A hand-turned pinion shaft in a height-setting gear needs its front bearing, 150 a year. Take the outer face of a 6 mm steel wall as zero, positive toward the handwheel: the shaft's 19.95 mm journal runs from -28.2 to +46, between a 23 mm shoulder and the handwheel's hub; behind a 35 mm hole in the wall, an iron gear case has a 34 mm bore from -10 inward, through which the 32 mm pinion is put in, and at -63 a rear bush, whose face stops the shaft's rear 23 mm shoulder after 0.2 mm; the wall has three M5 threads on a 48 mm circle, one straight above the axis. The shaft turns slowly and greased; at 100 N on the handle the gears push it with about 750 N along the axis, either way, and about as much across it.

The pinion must go in first, so its bearing has to fill the 34 mm bore afterwards. I turn one flanged sleeve from cast iron, which runs well against steel at hand speed and needs no separate bush.

A 33.96 mm spigot enters the gear case by 18 mm and centres the shaft on the gears, not on the wall's looser hole. The 60 x 6 mm flange takes the three M5 screws. A 34 mm neck carries the 20 mm bore on toward the handwheel, so the journal is guided over 73 mm; 750 N gives about 0.5 N/mm².

The inner end also holds the shaft against a push toward the handwheel. The sleeve stops 0.2 mm from the shoulder and 0.5 mm from the hub. Pushed the other way, the shaft meets the rear bush after 0.2 mm, with the hub still 0.3 mm clear of the sleeve. At the shoulder, 750 N on a ring from 21 to 23 mm is about 11 N/mm², which is acceptable for occasional turning. Spigot and bore are cut in one chucking, so they run true.

The part in OpenSCAD (millimetres):

```openscad
// Pinion sleeve.

$fn = 96;

SCREW_Y = -155;
WHEEL_Y = -246;
BOX_FRONT = -200;
CLEAR_5 = 5.5;
SLEEVE_SCREWS = [for (a = [90, 210, 330]) [24 * cos(a), 24 * sin(a)]];

inner = BOX_FRONT - SCREW_Y + 17;
outer = BOX_FRONT - WHEEL_Y - 0.5;
edge = 0.5;
eps = 0.01;

// A body of revolution about z through [diameter, z], closed along the axis.
module turned(profile) {
    rotate_extrude()
        polygon([
            [0, profile[0][1]],
            for (p = profile) [p[0] / 2, p[1]],
            [0, profile[len(profile) - 1][1]]
        ]);
}

difference() {
    turned([
        [33.96 - 2 * edge, inner],
        [33.96, inner + edge],
        [33.96, 0],
        [60, 0],
        [60, 6],
        [34, 6],
        [34, outer - edge],
        [34 - 2 * edge, outer]
    ]);

    // Bore, chamfered at both ends
    turned([
        [20 + 2 * (edge + eps), inner - eps],
        [20, inner + edge],
        [20, outer - edge],
        [20 + 2 * (edge + eps), outer + eps]
    ]);

    for (p = SLEEVE_SCREWS)
        translate([p[0], p[1], -eps])
            cylinder(d = CLEAR_5, h = 6 + 2 * eps);
}
```
